A small drone stands on four glowing feet, one under each motor pod. This is the body of the foot, and it must pass the light.

Measure from the floor under the rotor axis, with x toward the drone's middle. The pod's flat underside is at 25 mm; it reaches 14.5 mm to each side, 15.6 outward and 22.8 inward. It has pilots for 2 mm tapping screws (head 3.8 mm) at x = -11.8 and 18.8, driven from below, and a slot for the lamp's lead at x = 13.2.

The lamp board is 17 × 14 mm, centred at x = 1, with its screw at x = 6 and its lower face, with the LEDs, at 22 mm. A rubber tip 7.6 mm across shoulders against the foot at 2.2 mm; its 5.6 mm stem hooks behind a 1.3 mm floor.

The foot carries 25 N straight down. Dry outdoor use, hard landings; 400,000 a year.

Light and knocks together point to clear polycarbonate, injection moulded. The foot is a hollow cone with a wall of about 1.3 mm, 9.2 mm across at the bottom and 26 mm at 23 mm height. It widens upward all the way, so the core draws straight out.

A 2 mm flange meets the pod, 0.4 mm inside its outline so that a small mismatch doesn't stick out. The inward screw passes the flange outside the cone. The outward one falls within the cone, so its head lies in a well 4.1 mm wide, open from below. Both can be reached with the drone closed.

Inside, a boss with a 1.7 mm pilot and two 1 mm ribs carry the lamp board at 22 mm. A hole of 5.6 mm in the floor takes the tip. The tip's shoulder bears on a ring of 20.7 mm², so 25 N gives 1.2 MPa. A fin runs down each side, 1.3 mm thick at the bottom and, with its draft, 1.8 mm at the flange.

CAD program (CadQuery, mm):

```python
"""Foot lens."""

import math
import cadquery as cq

DRAFT = math.tan(math.radians(0.75))  # bosses and ribs
POD_BELLY = [(None, 15.5, 16.8, 24), (28.5, 15.1, 16.3, 23.5), (25, 14.5, 15.6, 22.8)]
POD_FLOOR = POD_BELLY[-1][0]
CLEAR = 2.3
BOSS_D = 4.2
WELL_D = 4.4
FOOT_SCREWS = (-11.8, 18.8)
FOOT = [(2.2, 4.6, 4.6, 4.8), (9, 7.4, 7.7, 7.9), (16, 10.3, 11, 12), (23, 13, 14.2, 15.8)]
FIN, FIN_T = [(2.4, 4.9), (9, 9.2), (16, 12.3), (23.2, 13.4)], 1.2  # a rib down each side of the foot: height, reach
FOOT_WALL, FLANGE_T, FLANGE_INSET = 1.3, 2, 0.4
TIP_STEM = 5.6
TIP_H = 6
LAMP_Z = 22
LAMP_SCREW = 6
LAMP_PILOT = 1.7


def row_at(rows, s):
    """The sizes between the rows, on one smooth curve through them all."""
    s = min(max(s, rows[0][0] - 25), rows[-1][0] + 15)
    shares = [math.prod((s - b[0]) / (a[0] - b[0]) for b in rows if b is not a) for a in rows]
    return [sum(k * r[i] for k, r in zip(shares, rows)) for i in range(1, len(rows[0]))]


def egg(half, prow, tail, z):
    """The outline of a pod or foot at height z: round, with a ridge at the prow and drawn out at the tail."""
    def point(k, side):
        t = math.pi * k / 16
        r = half + (prow - half) * max(1 - t / 1.2, 0) ** 2 + (tail - half) * math.sin(t / 2) ** 30
        return cq.Vector(-r * math.cos(t), side * r * math.sin(t), z)

    points = [point(k, -1) for k in range(16)] + [point(k, 1) for k in range(16, -1, -1)]
    return cq.Wire.assembleEdges([cq.Edge.makeSpline(points, parameters=list(range(len(points))))])


def boss(at, d, z_tip, z_root, slope=DRAFT):
    """A drafted round, d across at its tip."""
    long = abs(z_root - z_tip)
    cone = cq.Solid.makeCone(
        d / 2, d / 2 + long * slope, long, cq.Vector(*at, z_tip), cq.Vector(0, 0, z_root - z_tip)
    )
    return cq.Workplane(obj=cone)


def pilot(at, z_mouth, z_end, d):
    """The cored hole of a tapping screw."""
    return boss(at, d + 0.05 - 0.02 * abs(z_end - z_mouth), z_end, z_mouth, 0.01)


def rib(at, long, z_tip, z_root, thick):
    """A drafted plate along y, centred on at in plan."""
    grow = abs(z_root - z_tip) * DRAFT
    return (
        cq.Workplane("XY", origin=(*at, z_tip))
        .rect(thick, long)
        .workplane(offset=z_root - z_tip)
        .rect(thick + 2 * grow, long + 2 * grow)
        .loft(ruled=True)
    )


def foot_cone(depth):
    bottom = FOOT[0][0] + depth
    top = FOOT[-1][0] + (FLANGE_T + 0.2 if depth else 0.3)
    rows = [
        (bottom, *row_at(FOOT, bottom)),
        *FOOT[1:-1],
        (top, *row_at(FOOT, top - (1.5 if depth else 0))),
    ]
    wires = [egg(*(v - depth * 1.1 for v in sizes), z) for z, *sizes in rows]
    return cq.Workplane(obj=cq.Solid.makeLoft(wires))


def foot_fins():
    steps = list(range(len(FIN)))
    top_z, top_reach = FIN[-1]
    return (
        cq.Workplane("YZ", origin=(-FIN_T, 0, 0))
        .spline([(reach, z) for z, reach in FIN], parameters=steps)
        .lineTo(-top_reach, top_z)
        .spline([(-reach, z) for z, reach in FIN[-2::-1]], parameters=steps, includeCurrent=True)
        .close()
        .extrude(2 * FIN_T)
        .intersect(rib((0, 0), 2 * POD_FLOOR, 0, POD_FLOOR, FIN_T))
    )


under, prow = POD_FLOOR - FLANGE_T, (FOOT_SCREWS[0], 0)

inside = boss(prow, WELL_D + 2, POD_FLOOR, FOOT[1][0]).union(boss((LAMP_SCREW, 0), BOSS_D, LAMP_Z, FOOT[0][0]))
for side in (1, -1):  # they carry the lamp board
    inside = inside.union(rib((-2.5, side * (4.6 + 14) / 2), 14 - 4.6, LAMP_Z, FOOT[0][0], 1))

flange = cq.Solid.makeLoft(
    [
        egg(*(v - FLANGE_INSET - less for v in POD_BELLY[-1][1:]), z)
        for z, less in ((under, 0.5), (POD_FLOOR, 0))
    ],
    True,
)
screw_holes = (
    cq.Workplane("XY", origin=(0, 0, under - 1))
    .pushPoints([(x, 0) for x in FOOT_SCREWS])
    .circle(CLEAR / 2)
    .extrude(FLANGE_T + 1)
)

foot = (
    cq.Workplane(obj=flange)
    .union(foot_cone(0))
    .union(foot_fins())
    .cut(foot_cone(FOOT_WALL))
    .union(foot_cone(FOOT_WALL / 2).intersect(inside))
    .cut(boss(prow, WELL_D - 0.3, under, 0))
    .cut(screw_holes)
    .cut(pilot((LAMP_SCREW, 0), LAMP_Z, LAMP_Z - 11, LAMP_PILOT))
    .cut(cq.Workplane("XY").circle(TIP_STEM / 2).extrude(TIP_H))
)

result = foot
```
